- Job: one of the long rails on a crop carrier's frame. Two of them, 358 mm apart, hold a wheel's cage, which can be set at five places along them.
- Datum: the inner end. Cross members with flat faces stand at 0 and 712.5 mm, and the rail joins them.
- Two cage posts cross it, 396.9 mm apart. 8 mm pins pass level through rail and post. The inner post stands at 55.8 to 267.8 mm, in 53 mm steps.
- Clamps 92 mm long, made for a 38.1 mm square section, grip it at each post.
- Load: 3.2 kN up or down at each post, from a gripping tyre and the weight.
- Mud, rain and fertiliser; clamps are shifted along it each season.
- 480 a year.

The clamps fix the outside at 38.1 mm square, so the wall is what I can choose. The worst setting puts the inner post at 267.8 mm. Treated as simply supported, the rail then sees 0.59 kN m. With a 2.5 mm wall the section modulus is 3.7 cm³ and the stress 160 MPa; a 2 mm wall would reach 190, too near the yield of 304.

I take stainless because clamps dragged along a painted rail would strip it. The tube is sawn square to 712.5 mm to butt against both cross members for welding.

Ten 9 mm holes go through both side walls, two rows of five at 53 mm pitch. They are level, so they lie on the neutral axis for the vertical load. A jig drills them, since all four pins of a cage have to find their holes at the same setting. The rows aren't symmetrical about the middle, so the rail has a right way round.

Rain and fertiliser get in through the open holes. With the ends welded shut they would stand 12 mm deep below the holes, where they can pit the stainless. So an 8 mm drain goes through the bottom wall 20 mm from each end; the clamps never cover both at once. The welds keep the ends from turning freely, so there I take them as rigid: the rail then sees up to 0.33 kN m at a drain. The hole leaves a section modulus of 3.1 cm³, and the stress is 105 MPa, below the 160 at the post. The rail is welded in with its drains down.

CAD program (OpenSCAD, mm):

```openscad
// End rail, along z with its middle at the origin: the inner end is at z = -356.3, and +x is up.

$fn = 96;
eps = 0.01;

WHEELBASE = 1274;
WHEELBASE_MIN = 850;
TUBE = 38.1;  // 1.5 inch tube
TUBE_WALL = 2.5;
TUBE_R = 5;
SLEEVE_TUBE = 44.45;
CAGE_L = 435;
CAGE_X = -46.5;
POST_X = [for (s = [-1, 1]) CAGE_X + s * (CAGE_L - TUBE) / 2];
SET_HOLE = 9;
DRAIN_D = 8;
DRAIN_IN = 20;  // distance from each end
MID_X = 195;
END_X = 952;
END_RAIL_L = END_X - MID_X - SLEEVE_TUBE;
END_RAIL_X = (END_X + MID_X) / 2;
RAIL_STEPS = 4;
RAIL_PITCH = (WHEELBASE - WHEELBASE_MIN) / 2 / RAIL_STEPS;
RAIL_HOLES = [for (x = POST_X, k = [0:RAIL_STEPS]) WHEELBASE / 2 - x - k * RAIL_PITCH - END_RAIL_X];

module rounded_square(w, r) {
    offset(r = r) square(w - 2 * r, center = true);
}

module tube_section(w, wall, r) {
    difference() {
        rounded_square(w, r);
        rounded_square(w - 2 * wall, r - wall);
    }
}

difference() {
    linear_extrude(height = END_RAIL_L, center = true)
        tube_section(TUBE, TUBE_WALL, TUBE_R);

    for (z = RAIL_HOLES)
        translate([0, 0, z])
            rotate([90, 0, 0])
                cylinder(d = SET_HOLE, h = TUBE + 2 * eps, center = true);

    // Drains, through the bottom wall only
    for (s = [-1, 1])
        translate([-TUBE / 2 - eps, 0, s * (END_RAIL_L / 2 - DRAIN_IN)])
            rotate([0, 90, 0])
                cylinder(d = DRAIN_D, h = 2 * TUBE_WALL + eps);
}
```
